A laboratory cabinet needs an outer back cover, 400 a year, that comes off without disturbing the connectors on the panel flat against its inside. From the floor under the cabinet's middle (x right as seen from the front, z up, mm), it must clear an inlet 31×52 at 109, 818; a switch 25×31 at 146, 816; a data port 18×35 at 184, 830; a network socket 17×22 at 225, 900; a filter 96×36 at 116, 979; 23 mm round units at 47 and 75, 805 and at 189, 883 and 916; 7.6 mm screw heads at -240 and -10, 770 and ±60, 1,016; and a 40 mm fan at 48, 877, and guard a 60 mm fan at 125, 880. M4 screws pass at ±274, z 130, 410, 690 and 970; 71, 770; 20, 955; ±100, 1,036; 57 and 242, 979; ±170 and ±230, 1,018; the cabinet ends at x ±290, z 65 (above its castors) and 1,047. The cover's earth lead meets its inside at 215, 700.

The cover carries only hand loads, so 1.21 mm DC01 steel is enough. It has many round holes and several windows. A turret punch makes all of them from stock tools, and powder coating follows.

The sheet is 576 × 980 mm and stops 2 mm short of the cabinet's sides and top. Each connector window leaves 1 to 2.5 mm round its unit, so the cover lifts straight off; its earth lead is then unscrewed. The program leaves out the lead's M4 × 12 stud: it must be welded on inside at 215, 700 before coating, and masked so that the lead meets bare metal. The four 9 mm holes pass the screw heads of the panel behind, which stays in place. The cover's own screws have 4.5 mm holes.

Twelve curved slots, 4 mm wide, guard the 60 mm fan; their round ends suit nibbling. The smaller fan has a 45 mm square window that also clears its screws. The cover has no louvre above the fans: the panel behind is closed there, so a louvre would pass no air. Both fans have their own openings.

The model, in CadQuery:

```python
"""Rear panel. Origin on the floor under the middle of the cabinet's front; y runs to the rear."""

import math
import cadquery as cq

PANEL_T = 1.21
SKIN = 290
REAR = 643
HEM = 65
BACK = REAR - PANEL_T  # outer face of the connector panel
HOOD_Z = 1047
PANEL_SCREWS = [(274, z) for z in (130, 410, 690, 970)]
FILTER_X = 116
FILTER_Z = 979
GRILLE, SMALL_FAN, INLET, SWITCH, DATA, LAN = (125, 880), (48, 877), (109, 818), (146, 816), (184, 830), (225, 900)
FUSES, ALARMS = [(75, 805), (47, 805)], [(189, 916), (189, 883)]
WINDOWS = [(SMALL_FAN, 45, 45, 4), (INLET, 35, 54, 5), (SWITCH, 28, 35, 2), (DATA, 23, 40, 1), (LAN, 19, 24, 1), ((FILTER_X, FILTER_Z), 98, 38, 1)]
GRILLE_RADII, GRILLE_SLOT, GRILLE_WEB = (19, 25, 31), 4, 3  # nibbled slots end round
REAR_SCREWS = [(71, 770), (20, 955), (-100, 1036), (100, 1036)]
PLATE_SCREWS = [(-240, 770), (-10, 770), (-60, 1016), (60, 1016)]
EXHAUST_SCREWS = [(57, FILTER_Z), (242, FILTER_Z)]
HOLDERS, HOLDER_PITCH = [(-200, 1018), (200, 1018)], 30
HOLDER_SCREWS = [(x + s * HOLDER_PITCH, z) for x, z in HOLDERS for s in (-1, 1)]
SIDES = (-1, 1)


def facing(y, centre=(0, 0)):
    """Coordinates x and z; extrudes toward the front."""
    return cq.Workplane("XZ", origin=(centre[0], y, centre[1]))


def slot_gap(r):
    """Angle from a spoke to the centre of a slot's end."""
    return (GRILLE_SLOT + GRILLE_WEB) / 2 / r


def grille_slot(r):
    """The slot of radius r in the first quarter of the grille."""
    c, s = math.cos(slot_gap(r)), math.sin(slot_gap(r))
    diagonal = math.sqrt(0.5)
    end = GRILLE_SLOT / 2
    inner, outer = r - end, r + end
    tip = (r * c + end * s, r * s - end * c)
    return (
        facing(REAR, GRILLE)
        .moveTo(inner * c, inner * s)
        .threePointArc((inner * diagonal, inner * diagonal), (inner * s, inner * c))
        .threePointArc((tip[1], tip[0]), (outer * s, outer * c))
        .threePointArc((outer * diagonal, outer * diagonal), (outer * c, outer * s))
        .threePointArc(tip, (inner * c, inner * s))
        .close()
        .extrude(PANEL_T)
    )


REAR_HOLES = [(s * x, z) for x, z in PANEL_SCREWS for s in SIDES] + REAR_SCREWS
REAR_BORES = [(4.5, REAR_HOLES + EXHAUST_SCREWS + HOLDER_SCREWS), (9, PLATE_SCREWS), (25, FUSES + ALARMS)]
REAR_SHEET = SKIN - 2, HEM, HOOD_Z - 2  # half width, lower and upper edge

half, low, high = REAR_SHEET
panel = (
    cq.Workplane("XY", origin=(-half, BACK, low))
    .box(2 * half, PANEL_T, high - low, centered=False)
)

for centre, w, h, r in WINDOWS:
    panel = panel.cut(facing(REAR, centre).rect(w, h).extrude(PANEL_T).edges("|Y").fillet(r))

for r in GRILLE_RADII:
    slot = grille_slot(r)
    for turn in (0, 90, 180, 270):
        panel = panel.cut(slot.rotate((GRILLE[0], 0, GRILLE[1]), (GRILLE[0], 1, GRILLE[1]), turn))

for d, points in REAR_BORES:
    panel = panel.cut(facing(REAR).pushPoints(points).circle(d / 2).extrude(PANEL_T))

result = panel
```
